We need the driven gear on a pipette's lead screw, which also serves as the surface that a brake pad grips. Zero is the face of the bearing's inner ring, 4.3 mm across, that the gear pushes against with up to 80 N. The steel screw is 3 mm across, with a 3.1 mm knurl from 1 to 6 mm, and its 4.8 mm collar bears on the gear at 6 mm. The pinion has 12 teeth, module 0.4, 20°, profile shift +0.3; it lies 13.2 mm away, from 3.8 to 7.4 mm. A rubber pad 4 mm across comes down at 9.3 mm from the axis and presses with 0.67 N on a plane at 2 mm. Screw posts leave a radius of 11.7 mm free, and nothing may pass 6.5 mm. Torque reaches 31 N mm at stall. The reduction is 4.5:1, and 5,000 are made a year.

A ratio of 4.5 to a 12-tooth pinion gives 54 teeth, and the pinion's +0.3 shift is answered with -0.3 to keep the centres at 13.2 mm. Acetal, injection moulded, runs well against a plastic pinion and grips a knurl.

The brake needs a smooth face, so a plain flange of 11.1 mm radius stands ahead of the teeth, with its face at 2 mm. It covers all but the last 0.2 mm of the pad and stays 0.6 mm inside the posts, which leaves room for the gate's stub on its rim.

The teeth run from 3.2 to 6.2 mm and mesh over 2.4 mm. A ring-shaped pocket inside them leaves hub, web and rim all about 1.5 mm thick, so the gear cools evenly and stays round.

The hub passes thrust straight from collar to bearing. It narrows to 4.3 mm at zero, so that it touches only the inner ring.

The part in CadQuery (millimetres):

```python
"""Wheel. The plain flange is the brake's track; the gate on its rim clears the screw posts. The teeth end short of the brief's 6.5 mm limit.
z = 0 is the track's face, at 2 mm in the brief. Stations (_X) run along the pipette: the brief's zero is station 88, and z = 0 is station 90."""

import math
import cadquery as cq

MODULE = 0.4
WHEEL_TEETH = 54
SHIFT = 0.3
BACKLASH = 0.04
PLATE_X = 86
PLATE_T = 2
WHEEL_X = 90
TEETH_X = 91.2
TEETH_END = 94.2
TRACK_R = 11.1
COLLAR_X = 94
SCREW_D = 3


def turned(profile, start=0):
    """Revolves (radius, station) points about z, with z = 0 at the station start."""
    points = [(r, x - start) for r, x in profile]
    return cq.Workplane("XZ").polyline(points).close().revolve(360, (0, 0, 0), (0, 1, 0))


def polar(r, angle):
    """The point at a radius and an angle in degrees."""
    return r * math.cos(math.radians(angle)), r * math.sin(math.radians(angle))


def gear(teeth, shift):
    """An involute outline, with a tooth on +x."""
    pitch, pressure = MODULE * teeth / 2, math.radians(20)
    base, root, tip = pitch * math.cos(pressure), pitch + (shift - 1.25) * MODULE, pitch + (shift + 1) * MODULE
    involute = lambda r: math.tan(a := math.acos(min(base / r, 1))) - a
    half = lambda r: math.degrees((MODULE * (math.pi / 2 + 2 * shift * math.tan(pressure)) - BACKLASH) / (2 * pitch) + involute(pitch) - involute(r))
    flank = [root + (tip - root) * k / 4 for k in range(5)]
    outline = cq.Workplane("XY").moveTo(*polar(root, -half(root)))
    for turn in (360 * k / teeth for k in range(teeth)):
        rising, falling = ([polar(r, turn + way * half(r)) for r in flank] for way in (-1, 1))
        outline = (
            outline.spline(rising[1:], includeCurrent=True)
            .threePointArc(polar(tip, turn), falling[-1])
            .spline(falling[-2::-1], includeCurrent=True)
            .threePointArc(polar(root, turn + 180 / teeth), polar(root, turn + 360 / teeth - half(root)))
        )
    return outline.close()


teeth = (
    gear(WHEEL_TEETH, -SHIFT)
    .extrude(TEETH_END - TEETH_X)
    .rotate((0, 0, 0), (0, 0, 1), 180 / WHEEL_TEETH)
    .translate((0, 0, TEETH_X - WHEEL_X))
)
flange = turned([(0, PLATE_X + PLATE_T), (2.15, PLATE_X + PLATE_T), (2.9, WHEEL_X), (TRACK_R, WHEEL_X), (TRACK_R, TEETH_X), (0, TEETH_X)], WHEEL_X)
recess = turned([(3, TEETH_X + 0.3), (8.6, TEETH_X + 0.3), (8.7, TEETH_END), (0, TEETH_END), (0, COLLAR_X), (2.9, COLLAR_X)], WHEEL_X)

result = teeth.union(flange).cut(recess).faces("<Z").workplane(origin=(0, 0, 0)).hole(SCREW_D)
```
